The head is the thigh side of a powered knee: it joins the socket's pyramid to the knee axle and is the crank that the drive pushes. Build quantity is 10 a year.

Zero is the knee axis, leg straight; x forward, z up.
- Frame fork: inner faces y = ±20.1, with bush flanges 1 mm thick. The axle's seat is 9 mm.
- Two rods run within y = ±12.7. Their shared pivot travels along a line 60 degrees back from upright, which passes the axis on its upper side, 12 mm away; the travel is from 16 to 32 mm beyond the nearest point. The pivot ends in guide blocks, 12 long, 14.14 wide and 5.3 thick, with corners of 2.3 mm radius. An M6 lead screw on that line moves it; its bush is 10 mm outside.
- Pyramid: top of seat at x = 9, z = 37.5. It has an M18 × 1 stud 15.5 long and a 24.9 mm flange, sunk 4.3 mm with its shim.
- Stops: bumper at x = 21.7, z = 16.5, then the frame's top at z = 16, met 1.5 degrees past straight; a 6 mm pin at x = 16, z = 0 for 120 degrees, or 11 mm lower for 85.
- End plate: it holds the lead screw's head, 11 mm wide and 2 thick, and the bush's flange, 12 mm wide and 1 thick, in the head. Its four M3 screws are at y = ±8.7, 4 mm from the lead screw's line toward the knee axis and 3.2 mm on the other side.
- Covers: one on each outer face, with two M2.5 screws at x = 9, z = 22 and 28.

Loads: 125 N m, and up to 3.9 kN from the rods.

The rods need the middle, so the head is two cheeks, each 5.5 mm thick, from y = 12.7 to 18.2. A cross wall 8.5 mm thick and the dome's block tie them together.

Each cheek has a slot 14.2 mm wide for its guide block, and its ends limit the crank's length. Between its corners a block bears on 7.4 mm of flank, so the rods' 3.9 kN presses there with 1,950/(7.4 × 5.3) = 50 MPa, which 7075 takes without a liner. About 5.4 mm of metal remains beside the slot, and 4.1 mm round the corners of its outer end. The cross wall carries the lead screw's bush.

At the axle, hubs of 17 mm stand out to y = 19, which leaves 0.1 mm to each flange.

The dome has a 25 mm recess for the pyramid's flange and the M18 thread below it. A cross hole takes a set screw that locks the stud. Behind the dome the head is open, so that a key reaches the receiver's rear screw.

The nose lands on the bumper. Two hollows in the tails fit the stop pin, one for each of its places.

It is milled from billet; the tilted pyramid seat is cut on an angle plate.

The part in CadQuery (millimetres):

```python
"""Knee head. Its nose ends extension on the bumper and then on the frame, and its two tails end flexion on the stop pin.

Behind the dome it is open between the cheeks, so that a key reaches the rear set screw of the socket's receiver.

Here z runs along the slots, 60 degrees back from upright, and x points forward and up. Zero is the point of the slots' line nearest the knee axis, which lies at x = -12."""

import math
import cadquery as cq

KNEE_RANGE = 120
PLAY = 0.1  # end float at each face
LEAD_IN = 0.3
PITCH = {2.5: 0.45, 18: 1}
BUSH_D = 10
FLANGE_T = 1
LINK_T = 4.5
JOURNAL = LINK_T + FLANGE_T + 2 * PLAY
KNEE_PIN_SEAT = 9
DOME_R, DOME_FLAT = 25, 11.8  # standard male pyramid on its dome
PYRAMID_H = 10.5
KNEE, KNEE_HEIGHT = (-9, 242), 290
FORK_IN = 20.1
FORK_TOP = 258
OVER_EXTENSION = 1.5
STOP_PIN_D = 6
STOP_CRADLE = 3.3
STOP_HOLES = {KNEE_RANGE: (16, 0), 85: (16, -11)}  # flexion and the pin's place from the knee axis: the lower one is for a socket that would meet the calf
ROD_Y = 6.5
ROD_EYE = 10.5
ROD_WASHER = (20, 0.5)
CRANK_ANGLE, CRANK_SHORT, CRANK_LONG = 60, 16, 32
SLOT_OFFSET = 12  # the slots pass the knee axis, so that the rods keep a lever at full flexion
HEAD_AXIS = (-SLOT_OFFSET, 0)
HEAD_IN, HEAD_OUT, HEAD_HALF, HEAD_BRIDGE, BRIDGE_END = ROD_Y + JOURNAL + ROD_WASHER[1], 18.2, 12.5, ROD_EYE + 0.5, 22.5
HEAD_HUB_Y, HEAD_HUB_R = FORK_IN - FLANGE_T - PLAY, 8.5
HEAD_TOP, HEAD_DOME = 32, 16.5
HEAD_WALL, HEAD_WALL_HALF, FORK_CORNER, SEAT_CORNER = (-4, 4.5), 7.2, 4.1, 1.6  # the wall between the cheeks that carries the lead screw
PYRAMID_SEAT = (-KNEE[0], KNEE_HEIGHT - KNEE[1] - PYRAMID_H)
STUD = 18
STUD_END = 15.5
PYRAMID_CUP = 25
PYRAMID_FLANGE_T = 4
SHIM_T = 0.3
LOCK_SCREW_DOWN = 11
SLOT_W = 14.2
SLOT_CORNER = 2.1
SLIDE_L = 12
END_BUSH_FLANGE = 12
END_SCREWS = [(x, s * 8.7) for x in (-4, 3.2) for s in (-1, 1)]
THRUST_HEAD = (11, 2)
THRUST_ROOM = (END_BUSH_FLANGE + 0.2, THRUST_HEAD[1] + FLANGE_T + PLAY / 2)
CRANK_COVER_SCREWS = [(9, 22), (9, 28)]
X, Y, Z = cq.Vector(1, 0, 0), cq.Vector(0, 1, 0), cq.Vector(0, 0, 1)
SIDES = (-1, 1)


def lobe(centre, radius):
    """A circle that an outline wraps round."""
    return (*centre, 0, radius)


def outline(work, nodes):
    """A closed wire through corners (x, y), rounded corners (x, y, radius) and lobes."""
    nodes = [(*n, 0, 0)[:4] for n in nodes]
    if sum(a[0] * b[1] - b[0] * a[1] for a, b in zip(nodes, nodes[1:] + nodes[:1])) < 0:
        nodes.reverse()
    headings = [math.atan2(b[1] - a[1], b[0] - a[0]) + math.asin((a[3] - b[3]) / math.dist(a[:2], b[:2])) for a, b in zip(nodes, nodes[1:] + nodes[:1])]
    way = lambda angle: cq.Vector(math.cos(angle), math.sin(angle), 0)
    bends = []
    for k, (x, y, corner, wrap) in enumerate(nodes):
        come, go, point = headings[k - 1], headings[k], cq.Vector(x, y, 0)
        if wrap:
            bends.append([point + way(h - math.pi / 2) * wrap for h in (come, go)])
        else:
            back = corner * abs(math.tan((go - come) / 2))
            bends.append([point - way(come) * back, point + way(go) * back])
    last = bends[0][1]
    work = work.moveTo(last.x, last.y)
    for start, end in bends[1:] + bends[:1]:
        if (start - last).Length > 1e-6:
            work = work.lineTo(start.x, start.y)
        if (end - start).Length > 1e-6:
            work = work.tangentArcPoint(end, relative=False)
        last = end
    return work.close()


def oblong(x0, x1, y0, y1, radius=0):
    return [(x0, y0, radius), (x1, y0, radius), (x1, y1, radius), (x0, y1, radius)]


def plan(nodes, z0, z1):
    """Extrudes an outline in x and y from z0 to z1."""
    return outline(cq.Workplane("XY", origin=(0, 0, z0)), nodes).extrude(z1 - z0)


def side(nodes, y0, y1):
    """Extrudes an outline in x and z from y0 to y1."""
    return outline(cq.Workplane("XZ", origin=(0, y0, 0)), nodes).extrude(y0 - y1)


def front(nodes, x0, x1):
    """Extrudes an outline in z and y from x0 to x1."""
    return outline(cq.Workplane("ZY", origin=(x0, 0, 0)), nodes).extrude(x0 - x1)


def hole(point, way, *profile):
    """A profile in radius and depth, revolved about way from the point."""
    across = X if abs(way.y) > 0.5 else Y
    points = [(0, profile[0][1]), *profile]
    if profile[-1][0]:
        points.append((0, profile[-1][1]))
    plane = cq.Plane(point, across, across.cross(way))
    return cq.Workplane(plane).polyline(points).close().revolve(360, (0, 0, 0), (0, 1, 0))


def drilled(point, way, d, depth):
    return hole(point, way, (d / 2, 0), (d / 2, depth))


def bored(point, way, d, depth):
    """A seat with a lead-in."""
    r = d / 2
    return hole(point, way, (r + LEAD_IN, 0), (r, LEAD_IN), (r, depth))


def tapped(point, way, d, depth):
    """A blind thread, with the tap drill's hole and point beyond it."""
    core, deep = round(d - PITCH[d], 2) / 2, depth + 2 * PITCH[d]
    return hole(point, way, (d / 2, 0), (d / 2, depth), (core, depth), (core, deep), (0, deep + core * math.tan(math.radians(20))))


def swung(point, angle):
    """A point in x and z, turned about y."""
    c, s = math.cos(math.radians(angle)), math.sin(math.radians(angle))
    return (point[0] * c + point[1] * s, point[1] * c - point[0] * s)


DOME_RISE = math.sqrt(DOME_R ** 2 - DOME_FLAT ** 2)


def dome(plane, radius, z0):
    """The seat under a pyramid: a ball with a flat top, on a rim of that radius."""
    ball = cq.Workplane(plane).workplane(offset=-DOME_RISE).sphere(DOME_R)
    return cq.Workplane(plane).circle(radius).extrude(z0).intersect(ball)


def level(x, z, *rest):
    """A point given upright from the knee axis, in the head's axes."""
    across, along = swung((x, z), CRANK_ANGLE)
    return (across - SLOT_OFFSET, along, *rest)


def level_way(x, z):
    across, along = swung((x, z), CRANK_ANGLE)
    return cq.Vector(across, 0, along)


seat_x, seat_z = level(*PYRAMID_SEAT)
PYRAMID_PLACE = cq.Plane((seat_x, 0, seat_z), level_way(1, 0), level_way(0, 1))
HEAD_SCREWS = [level(*p) for p in CRANK_COVER_SCREWS]
PYRAMID_FLOOR, HEAD_NOSE = PYRAMID_FLANGE_T + SHIM_T, HEAD_DOME + 0.5
LOCK_SCREW = PYRAMID_PLACE.toWorldCoords((HEAD_NOSE, 0, -LOCK_SCREW_DOWN))


def on_level(x, height, *rest):
    """The point at that x of the head which lies so high above the knee axis."""
    angle = math.radians(CRANK_ANGLE)
    return (x, (height - (x + SLOT_OFFSET) * math.sin(angle)) / math.cos(angle), *rest)


def head_outline():
    nose = PYRAMID_SEAT[0] + HEAD_NOSE
    landing = lambda x, *rest: level(*swung((x, FORK_TOP - KNEE[1]), -OVER_EXTENSION), *rest)
    inner, outer = [level(*swung(pin, flexion)) for flexion, pin in STOP_HOLES.items()]
    seat = lambda x, z: lobe((x, z + STOP_PIN_D / 2 - STOP_CRADLE), -STOP_CRADLE)
    tail, ridge = outer[0] - 3, ((inner[0] + outer[0]) / 2, 2.75)
    return [
        lobe(HEAD_AXIS, HEAD_HALF),
        landing(14, 3.1),
        landing(nose),
        level(nose, HEAD_TOP),
        on_level(HEAD_HALF, HEAD_TOP, 3.5),
        lobe((0, CRANK_LONG), HEAD_HALF),
        (tail, 9, 4),
        (tail, 2.2, 0.6),
        seat(*outer),
        ridge,
        seat(*inner),
    ]


rim, (fore, aft), cup, core = HEAD_TOP - PYRAMID_SEAT[1], HEAD_WALL, PYRAMID_CUP / 2, (STUD - PITCH[STUD]) / 2
hub = cq.Workplane("XZ").center(*HEAD_AXIS).circle(HEAD_HUB_R).extrude(HEAD_HUB_Y, both=True)
head = (
    side(head_outline(), -HEAD_OUT, HEAD_OUT)
    .union(hub)
    .cut(side([on_level(0, HEAD_TOP), on_level(20, HEAD_TOP), (20, 50)], -HEAD_IN, HEAD_IN))
    .union(dome(PYRAMID_PLACE, HEAD_DOME, rim))
    .cut(side(oblong(-40, 20, BRIDGE_END, 50), -HEAD_IN, HEAD_IN))
    .cut(side(oblong(-40, -HEAD_WALL_HALF, fore, aft), -HEAD_IN, HEAD_IN))
)
for face, end, floor, corner in ((fore, -30, HEAD_WALL_HALF, SEAT_CORNER), (aft, 60, HEAD_BRIDGE, FORK_CORNER)):
    head = head.cut(plan(oblong(-40, floor, -HEAD_IN, HEAD_IN, corner), face, end))
    head = head.cut(front(oblong(face, end, -HEAD_IN, HEAD_IN, FORK_CORNER), -40, floor))
head = (
    head.cut(side(oblong(-SLOT_W / 2, SLOT_W / 2, CRANK_SHORT - SLIDE_L / 2, CRANK_LONG + SLIDE_L / 2, SLOT_CORNER), -25, 25))
    .cut(hole(PYRAMID_PLACE.origin, level_way(0, -1), (cup, 0), (cup, PYRAMID_FLOOR), (STUD / 2, PYRAMID_FLOOR), (STUD / 2, STUD_END + 0.5), (core, STUD_END + 0.5), (core, STUD_END + 2)))
    .cut(drilled(LOCK_SCREW, level_way(-1, 0), 5, HEAD_NOSE))
    .cut(drilled((0, 0, fore), Z, *THRUST_ROOM))
    .cut(bored((0, 0, fore + THRUST_ROOM[1]), Z, BUSH_D, aft - fore - THRUST_ROOM[1]))
)
for x, y in END_SCREWS:
    head = head.cut(drilled((x, y, fore), Z, 3, aft - fore))
for s in SIDES:
    head = head.cut(bored((-SLOT_OFFSET, s * HEAD_HUB_Y, 0), Y * -s, KNEE_PIN_SEAT, HEAD_HUB_Y - HEAD_IN))
    for x, z in HEAD_SCREWS:
        head = head.cut(tapped((x, s * HEAD_OUT, z), Y * -s, 2.5, 5.5))

result = head
```
